- Leads water from the side of a capsule into a hose nipple at right angles, and lets the circuit be evacuated at its outer end before it is filled.
- Datum: the capsule's joint face, a 5 mm spot face with a socket 3 mm across and 3.05 mm deep. A cross duct begins 2.3 mm down the socket.
- Nipple: spigot 3.52 mm across and 1.7 mm long, bore 1.5 mm. A nut 8.5 mm across turns round it.
- In one place a wall stands 2.85 mm out from the datum. The elbow passes it through a window 8 mm wide and shifts up to 0.7 mm sideways there; the nut must clear the wall.
- Opening at that end: closed by an M2 screw, 2.5 mm long, on a nylon washer 5 mm across and 0.3 mm thick.
- Reach with that screw: 15 mm at most.
- Distilled water at 1.5 bar, vacuum during filling; joints must stay tight for years.
- Two in each instrument, 400 a year.

Joints that hold water for years in so little room are best brazed, so the elbow is a turned pin with a spigot and a socket. I use 304 because the sulphur in free-cutting 303 hinders brazing.

The spigot is 2.92 mm across, which leaves 0.04 mm all round for the braze. At 2.3 mm long it stops at the capsule's cross duct. The shoulder is 4.5 mm to sit inside the spot face; beyond it the body widens to 6 mm, which leaves 0.3 mm in the window at full shift.

The nipple's axis lies 7.8 mm out. That puts the nut's edge at 3.55 mm, 0.7 mm clear of the wall. Its socket is 3.6 mm across and 1.6 mm deep, with a flat floor for the spigot to rest on.

A 1.6 mm bore runs right through and is tapped M2 at the outer end. The closing screw reaches in 2.2 mm and stops 0.1 mm short of the nipple's duct, so little air can be trapped beyond it. The whole elbow is 10.6 mm long from its shoulder.

The part in FreeCAD (millimetres):

```python
"""Elbow."""

import FreeCAD as App
import Part
from FreeCAD import Vector

UP = Vector(0, 0, 1)
RIGHT = Vector(1, 0, 0)
ELBOW_D, ELBOW_L, ELBOW_END = 6, 10.6, 2.8
ELBOW_SOCKET, ELBOW_SPIGOT, ELBOW_BORE, BRAZE_GAP = 3, 2.3, 1.6, 0.08  # cup, elbow and nipple are furnace-brazed in a jig
BLEED_TAP = 3.2
NIPPLE_SOCKET = 3.6
NIPPLE_FLOOR = 1.4
NIPPLE_BORE = 1


def hole(face, point, d, depth):
    return Part.makeCylinder(d / 2, depth, point, -face)


def turned(*steps):
    """Revolves (diameter, z) points about the z axis."""
    points = [Vector(0, 0, steps[0][1])]
    points += [Vector(d / 2, 0, z) for d, z in steps]
    points += [Vector(0, 0, steps[-1][1]), points[0]]
    section = Part.Face(Part.makePolygon(points))
    return section.revolve(Vector(0, 0, 0), UP, 360)


length = ELBOW_L

spigot, branch = ELBOW_SOCKET - BRAZE_GAP, Vector(ELBOW_D / 2, 0, length - ELBOW_END)
top = Vector(0, 0, length)
elbow = turned((spigot, -ELBOW_SPIGOT), (spigot, 0), (4.5, 0), (4.5, 0.6), (ELBOW_D, 1.4), (ELBOW_D, length))
elbow = elbow.cut(hole(UP, top, ELBOW_BORE, length + ELBOW_SPIGOT))
elbow = elbow.cut(hole(UP, top, 2, BLEED_TAP))
elbow = elbow.cut(hole(RIGHT, branch, NIPPLE_SOCKET, ELBOW_D / 2 - NIPPLE_FLOOR))
elbow = elbow.cut(hole(RIGHT, branch, NIPPLE_BORE, ELBOW_D / 2))

result = elbow.removeSplitter()
Part.show(result)
```
